On a portable magnetic drill, a 40 mm arbor turns and slides through a fixed guide just above the cutter, and this bracket holds that guide: a drawn-cup needle bearing, 40 x 47 x 16 mm, with its upper face 81 mm above the bracket's foot. Taking the arbor's axis and the foot's level as datum, the foot stands on a flat steel block between x = 62 and x = 100, over M8 threads at x = 86, y = 0 and ±18. The bearing passes on up to 600 N sideways. At the ends of the stroke a 39.7 mm collar on the arbor rises to 65.3 mm, and a 54 mm washer comes down to 83.5 mm; a 55 mm cutter needs free space up to 48 mm. Behind the bracket, the slide that carries the arbor comes down to 46.5 mm, with its front at x = 100 and a rib in its middle, 38 mm wide, that stands out to x = 94. Cutting oil and chips fall on the bracket, and 1,500 are made a year.

The sideways load acts 73 mm above the foot and 86 mm ahead of its screws: 44 N m of tilt and 52 N m of twist. Stiffness matters more than mass here, so the bracket is ductile iron, sand-cast to get a hollow shape without much milling.

A channel joins foot and ring: a 7 mm web at the front and two cheeks, 8 mm thick at the foot and about 5 mm at the ring, 76 mm wide overall. It is open at the back and top, so a key reaches the three screws. The web slopes up to the ring and leaves room for the cutter. The cheeks' back edges lean forward, to x = 93.6 at 46.5 mm up, 6.4 mm clear of the slide's front; its rib comes down behind the open channel.

The ring is 68 mm across. The bearing is pressed in from above, into a 46.98 mm seat, down to a lip with a 43 mm opening that the 39.7 mm collar can enter. The top is milled at 81 mm, 2.5 mm under the washer's lowest place.

The foot is milled first and the seat bored square to it. Its holes are 9 mm, so the bracket can shift to the arbor's centre before it is tightened.

The part in CadQuery (millimetres):

```python
"""Bracket."""

import cadquery as cq

STOCK = 2.5  # machining stock on castings
BRACKET_SIDE = [(-36, 63), (32, 63, 4), (62, 32, 4), (62, -STOCK), (98, -STOCK), (98, 32, 8), (84, 78, 6), (-36, 78)]
BRACKET_SCOOP = [(18, 100), (18, 70), (36, 70, 8), (69, 36, 8), (69, 12.5, 4), (125, 12.5), (125, 100)]
BRACKET_W, SCOOP_W, BRACKET_RING, BRACKET_PAD, BRACKET_TOP, BRACKET_SEAT = 76, 60, 68, 58, 81, 11
BRACKET_BOLTS = [(86, y) for y in (-18, 0, 18)]
GUIDE_SEAT, GUIDE_H, GUIDE_LIP = 46.98, 16, 43  # needle bearing HK4016-2RS, with a seal at each end


def outline(corners):
    """A face through corners (u, v), or (u, v, radius)."""
    flat = cq.Sketch().polygon([c[:2] for c in corners + corners[:1]])
    for u, v, radius in [c for c in corners if len(c) == 3]:
        flat = flat.reset().vertices(cq.selectors.NearestToPointSelector((u, v, 0))).fillet(radius)
    return flat.reset()


def drafted(corners, half, edge):
    """A side outline drawn out both ways from the parting y = 0, with draft and rounded edges."""
    return (
        cq.Workplane("XZ")
        .placeSketch(outline(corners))
        .extrude(half, taper=1)
        .faces("<Y")
        .edges()
        .fillet(edge)
        .mirror("XZ", union=True)
    )


def bracket_pattern():
    arm = (
        cq.Workplane("XY")
        .polyline([(0, -BRACKET_RING / 2), (62, -BRACKET_W / 2), (100, -BRACKET_W / 2), (100, BRACKET_W / 2),
                   (62, BRACKET_W / 2), (0, BRACKET_RING / 2)])
        .close()
        .extrude(BRACKET_TOP)
    )
    pad = cq.Workplane("XY", origin=(0, 0, BRACKET_TOP - 5)).circle(BRACKET_PAD / 2).extrude(5)
    return (
        cq.Workplane("XY")
        .circle(BRACKET_RING / 2)
        .extrude(BRACKET_TOP)
        .union(arm)
        .intersect(drafted(BRACKET_SIDE, BRACKET_W / 2, edge=2))
        .union(pad)
    )


def bracket_core():
    ring = cq.Workplane("XY").circle(BRACKET_RING / 2).extrude(BRACKET_TOP + STOCK)
    return drafted(BRACKET_SCOOP, SCOOP_W / 2, edge=2.5).cut(ring)


def drill(places, z, d, depth):
    return cq.Workplane("XY", origin=(0, 0, z)).pushPoints(places).circle(d / 2).extrude(-depth)


bracket = (
    bracket_pattern()
    .cut(bracket_core())
    .cut(drill([(0, 0)], BRACKET_TOP, GUIDE_LIP, 20))
    .cut(drill([(0, 0)], BRACKET_TOP, GUIDE_SEAT, GUIDE_H))
    .cut(drill(BRACKET_BOLTS, BRACKET_SEAT + 8, 16, 8))
    .cut(drill(BRACKET_BOLTS, BRACKET_SEAT, 9, BRACKET_SEAT))
)

result = bracket
```
